Two 0.3 mm braid lines rise through a 1.0 mm coil sheath in a doll robot's chest and must turn a full right angle, to either side, onto a level pulley that turns the head. Measured from the flat top of the seat that holds this guide, the pulley's groove lies 1.35 mm higher, and its rim comes within 2.9 mm of the guide's axis; the seat has a reamed 2.85 mm bore going straight down, open at the top for fitting. A line pulls with up to about 15 N at motor stall and should bend round at least five times its thickness. Twenty a year are needed, for dry indoor use.

A right-angle turn needs a bell that opens through a full 90 degrees. With a 2 mm radius round a 0.7 mm eye, its edge reaches 4.7 mm across, so the head of the part becomes a flange of 4.9 mm. That leaves 0.45 mm to the pulley's rim. The flange is 1.2 mm thick. A line lying on it has its centre 0.15 higher, which puts it exactly in the groove's plane.

A flange this wide can only go in from above, so the 2.8 mm tail is bonded into the bore. That is safe here: the sheath pushes up, but the turning line presses down on the bell with about the same force. What remains is a side pull, which the 3.2 mm long tail passes to the bore.

The part is turned from stainless steel, and its bell is ball-milled and polished. The sheath sits 2 mm deep in a 1.05 mm seat.

CAD program (CadQuery, mm):

```python
"""Neck ferrule, upright, with z = 0 at the flange's top face; the flat top of its seat lies at z = -1.2."""

import math
import cadquery as cq

THIN = {"eye": 0.7, "seat": 1.05}
FERRULES = {
    "Neck ferrule": {"gauge": THIN, "bell": 2, "nose": 4.9, "nose_l": 1.2, "tail": 2.8, "length": 4.4},
}
FERRULE_SEAT_L = 2
FERRULE_LAND = 0.1


def bell_arc(size):
    """The angle that a ferrule's bell spans, and how deep it reaches."""
    angle = math.acos(max(1 - (size["nose"] / 2 - FERRULE_LAND - size["gauge"]["eye"] / 2) / size["bell"], 0))
    return math.degrees(angle), size["bell"] * math.sin(angle)


name = "Neck ferrule"

size = FERRULES[name]
eye, seat_r = size["gauge"]["eye"] / 2, size["gauge"]["seat"] / 2
nose, tail = size["nose"] / 2, size["tail"] / 2
nose_l, length = size["nose_l"], size["length"]
floor, throat, lip = FERRULE_SEAT_L - length, (eye, -bell_arc(size)[1]), (nose - FERRULE_LAND, 0)

result = (
    cq.Workplane("XZ")
    .moveTo(*lip)
    .lineTo(nose, 0)
    .lineTo(nose, -nose_l)
    .lineTo(tail, -nose_l)
    .lineTo(tail, -length)
    .lineTo(seat_r, -length)
    .lineTo(seat_r, floor)
    .lineTo(eye, floor + 0.6 * (seat_r - eye))
    .lineTo(*throat)
    .tangentArcPoint(lip, relative=False)
    .close()
    .revolve(360, (0, 0, 0), (0, 1, 0))
)
```
